A motor's tube slides over the spigot of its front cap and must go on at one angle only, so that four long screws find their holes. This small part sets that angle. We need 1,000 a year.

The spigot is 104.9 in diameter with a wall 1.95 thick. A radial hole of 2.00 goes through it, centred 3.0 from the tube's end face. The tube's bore is 105. It has a notch 3.1 wide that runs 5.0 in from the end face and reaches a radius of 53.9, where its corners are rounded by 1.0.

Windings in resin lie close inside the spigot, so nothing may stick out there or be driven through. Friction in the clamped joint carries the motor's torque. This part only guides the tube during assembly. The place is dry, but steel all round it is stainless.

A plain pin could be driven through a 1.95 mm wall into the windings. I give the pin a head that stops on the spigot.

The shank is 2.02 in diameter for the 2.00 hole, so it holds by its press fit. At 1.8 long it ends 0.15 short of the inner surface. A small taper starts it in the hole.

The head is 3.0 across in the 3.1 notch. That play of 0.1 at a radius of about 52.5 lets the tube turn only 0.1°, close enough for the screws. The head is 1.1 high and clears the notch's roof by 0.35. The notch's rounded corners set the chamfer round the head's top. With one of 0.3 the head would overlap the tube there by about 0.01 on each side, and the tube could jam on it. I make it 0.6. That leaves about 0.05 on each side there too, which gives the play of 0.1. The first parts still need a trial fit. It reaches 4.5 in from the tube's end, 0.5 short of the notch's end, so it never keeps the joint from closing.

I turn it from 316 rod, the same metal as its neighbours, part it off and passivate it.

The part in build123d (millimetres):

```python
"""Dowel."""

from build123d import *

DOWEL_D = 2
DOWEL_L = 1.8
DOWEL_HEAD_D = 3
DOWEL_HEAD_H = 1.1
DOWEL_HEAD_CHAMFER = 0.6  # clears the notch's rounded corners


def rounded(corners, plane=Plane.XZ):
    """The sketch inside an outline."""
    with BuildSketch() as sketch:
        Polygon(*[c[:2] for c in corners], align=None)
        for x, y, radius in (c for c in corners if len(c) == 3):
            fillet(sketch.vertices().sort_by_distance((x, y, 0))[0], radius)
    return plane * sketch.sketch


DOWEL_SHANK = DOWEL_D + 0.02
DOWEL = [(DOWEL_SHANK / 2 - 0.2, -DOWEL_L), (DOWEL_SHANK / 2, 0.3 - DOWEL_L), (DOWEL_SHANK / 2, 0), (DOWEL_HEAD_D / 2, 0), (DOWEL_HEAD_D / 2, DOWEL_HEAD_H - DOWEL_HEAD_CHAMFER), (DOWEL_HEAD_D / 2 - DOWEL_HEAD_CHAMFER, DOWEL_HEAD_H)]

with BuildPart() as dowel:
    revolve(rounded([(0, -DOWEL_L), *DOWEL, (0, DOWEL_HEAD_H)]), Axis.Z)

result = dowel.part
```
